When a sewer robot is hauled up a manhole, the bend in each of its two tow bars scrapes over the concrete edge. A wear piece on the bar's outer side has to take that scraping and be quick to replace.

Positions are measured back and down from the tow bar's front pivot.
- Two M6 threads through the 6 mm bar: 60 back and 54 down; 90 back and 60 down.
- The bar's lower edge is 71 mm down in this region.
- The wear piece must stand at least 3 mm below that edge, without a corner that hooks on the concrete.
- Load: the robot's full weight on one side, 1,000 N.
- The same piece should fit left and right.
- Sewage and wet grit; 20 a year, plus spares.

A flat plate on two bolts is enough, and the laser cuts its outline and holes, with no bending or machining. I use 4 mm 304, which doesn't rust where the concrete keeps scraping it bright.

The outline wraps two circles round the bolt holes, 12 mm in radius at the front and 16 mm at the rear, joined by straight tangents. The rear circle reaches 76 mm down, 5 mm below the bar, so it touches first. The front one stays behind the bar's edge. The lower side therefore comes out in a gentle slope and ends in a curve, with no corner to catch.

The holes are plain, 6.6 mm, with no countersink. The plate can be turned over and serves both sides. If the bolts had to carry 1,000 N in shear, the rear one would take it all, since the rear circle is centred on it: 50 MPa on the M6 thread's stress area of 20 mm², still little for a stainless bolt.

The part in build123d (millimetres):

```python
"""Knee skid. Takes the wear where the tow bar's knee meets the manhole's edge."""

import math
from build123d import *

BELOW = (Align.CENTER, Align.CENTER, Align.MAX)
CLEAR = {2.5: 2.9, 3: 3.4, 4: 4.5, 5: 5.5, 6: 6.6, 8: 9, 10: 11}  # ISO 273
SKID_T, SKID_DROP, SKID_SCREWS = 4, 16, ((-60, -54), (-90, -60))


def straights(wheels, grow=0):
    """The runs between wheels (x, y, radius), which are listed anticlockwise; one that presses from outside has a negative radius."""
    runs = []
    for (x0, y0, r0), (x1, y1, r1) in zip(wheels, wheels[1:] + wheels[:1]):
        way = Vector(x1 - x0, y1 - y0)
        out = way.normalized().rotate(Axis.Z, -math.degrees(math.acos((r0 - r1) / way.length)))
        runs.append((Vector(x0, y0) + out * (r0 + grow), Vector(x1, y1) + out * (r1 + grow)))
    return runs


def loop(wheels, grow):
    runs = straights(wheels, grow)
    with BuildSketch() as sketch:
        with BuildLine():
            for (start, end), (following, _) in zip(runs, runs[1:] + runs[:1]):
                Line(start, end)
                TangentArc(end, following, tangent=end - start)
        make_face()
    return sketch.sketch


def drill(places, d, depth):
    with Locations(*places):
        Cylinder(d / 2, depth, align=BELOW, mode=Mode.SUBTRACT)


with BuildPart() as skid:
    extrude(loop([(*at, r) for at, r in zip(SKID_SCREWS, (12, SKID_DROP))], 0), SKID_T / 2, both=True)
    drill([Pos(*at, SKID_T / 2) for at in SKID_SCREWS], CLEAR[6], SKID_T)

result = skid.part
```
